- End of a forearm rod on a fast picking robot; it holds the plastic cup that rides on a ball. 1,440 a year.
- Datum: the ball's middle; rod along +z, cup open toward +y.
- Liner, pressed in from +y: 21 across, from 3.5 before the middle to 10 behind it, rear corner of radius 5. A ring on it, 0.25 high, sits 2.7 to 4.3 behind the middle. A worn liner is drawn out by a hook through its 6.5 mm crown hole.
- Carbon tube, 18 x 15, bonded on; it begins at z = 70.
- A 4 mm cross pin along x at z = 34, pressed in; a spring pulls on it with 150 N toward +y. Its bushes start 10.2 from the rod's axis.
- The ball's stud comes from +y, with a 7 mm neck, and leans up to 39° toward the rod.
- Up to 750 N along the rod; low mass counts. Dust and damp.

Every gram here is thrown back and forth, so it is 7075, turned from bar; flat and cup are then milled.

The head is a 28 mm ball, which leaves 3.5 beside the liner at the ball's middle and 2.5 at the ring's groove. It is cut flat 3.5 past the ball's middle, level with the liner's lip. The flat runs 19 along the rod and then ramps out, so the leaning stud stays clear.

The liner's seat has a groove for its ring. Behind it a recess, 10.5 across and 1.5 deep, gives the hook something to catch behind, and a 5 mm hole through the crown lets water and wear dust out.

The shank is 20 across, just inside the bushes. The spigot is 14.8 by 30 long: 750 N over its 1,395 mm² of glue is about 0.5 MPa. An 11 mm hollow saves mass and reaches the pin's hole, which vents the joint during bonding.

The model, in OpenSCAD:

```openscad
// Socket end. The ball's middle is the origin, the rod runs along +z, and the cup opens toward +y.

$fn = 96;

LEAD_IN = 0.5;
GLUE_GAP = 0.2;  // on the diameter of every bonded spigot
SOCKET_HEAD = 28;
SOCKET_SHANK = 20;
SOCKET_CONE = 31;
SOCKET_L = 70;
CROWN_HOLE = 5;
SOCKET_LIP = 3.5;  // the flat lies this far past the ball's middle
SOCKET_FLAT = 19;  // and runs this far along the shank
LINER_D = 21;
LINER_DEPTH = 10;
LINER_CORNER = 5;
PULLER_D = 10.5;  // a hook goes through a worn liner's crown, catches behind it here and draws it out
PULLER_DEPTH = 1.5;
BARB_AT = -2.7;
BARB_L = 1.6;
BARB_GROOVE_D = LINER_D + 0.7;
ROD_BORE = 15;
ROD_SPIGOT_L = 30;
SOCKET_HOLLOW_D = 11;
SOCKET_HOLLOW_L = 69;  // the hollow reaches the pin's hole, which lets the air out while the rod is bonded
PIN_AT = 34;
PIN_D = 4;

head = SOCKET_HEAD / 2;
shank = SOCKET_SHANK / 2;
spigot = (ROD_BORE - GLUE_GAP) / 2;
end = SOCKET_L + ROD_SPIGOT_L;
eps = 0.01;

function polar(r, angle) = [r * cos(angle), r * sin(angle)];

// Points of an arc about the origin, both ends included.
function arc(r, from, to, steps) =
    [for (i = [0:steps]) polar(r, from + (to - from) * i / steps)];

// The angle at which the socket's cone leaves its round head.
function socket_tangent() =
    atan2(SOCKET_CONE, shank) - acos(head / norm([shank, SOCKET_CONE]));

// The room of a blind hole that goes down from z = 0 and ends in the drill's point.
module drilled(diameter, depth) {
    r = diameter / 2;
    rotate_extrude()
        polygon([[0, eps], [r, eps], [r, -depth], [0, -depth - r * tan(20)]]);
}

// The liner's outside, about the ball's middle and open toward +z.
module liner_body(diameter) {
    r = diameter / 2;
    corner = [r - LINER_CORNER, LINER_CORNER - LINER_DEPTH];
    rotate_extrude()
        polygon(concat(
            [[0, -LINER_DEPTH]],
            [for (p = arc(LINER_CORNER, -90, 0, 24)) corner + p],
            [[r, SOCKET_LIP + eps], [0, SOCKET_LIP + eps]]
        ));
}

module socket_body() {
    rotate_extrude()
        polygon(concat(
            arc(head, -90, socket_tangent(), 28),
            [
                [shank, SOCKET_CONE],
                [shank, SOCKET_L],
                [spigot, SOCKET_L],
                [spigot, end - LEAD_IN],
                [spigot - LEAD_IN, end],
                [0, end]
            ]
        ));
}

// The cup's room, open toward +z.
module cup() {
    liner_body(LINER_D);
    translate([0, 0, BARB_AT - BARB_L])
        cylinder(d = BARB_GROOVE_D, h = BARB_L);
    translate([0, 0, -LINER_DEPTH - PULLER_DEPTH])
        cylinder(d = PULLER_D, h = LINER_DEPTH + PULLER_DEPTH);
    translate([0, 0, -SOCKET_HEAD])
        cylinder(d = CROWN_HOLE, h = SOCKET_HEAD);  // water and wear dust leave here
    translate([0, 0, SOCKET_LIP - 2 * LEAD_IN])
        cylinder(
            r1 = LINER_D / 2 - LEAD_IN,
            r2 = LINER_D / 2 + LEAD_IN + eps,
            h = 2 * LEAD_IN + eps
        );
}

difference() {
    socket_body();

    // the flat and its ramp
    rotate([90, 0, 90])
        linear_extrude(2 * SOCKET_HEAD, center = true)
            polygon([
                [SOCKET_LIP, -SOCKET_HEAD],
                [SOCKET_LIP + head, -SOCKET_HEAD],
                [SOCKET_LIP + head, SOCKET_FLAT + head],
                [SOCKET_LIP, SOCKET_FLAT]
            ]);

    rotate([-90, 0, 0])
        cup();

    translate([0, 0, end])
        drilled(SOCKET_HOLLOW_D, SOCKET_HOLLOW_L);

    translate([0, 0, PIN_AT])
        rotate([0, 90, 0])
            cylinder(d = PIN_D, h = SOCKET_HEAD, center = true);
}
```
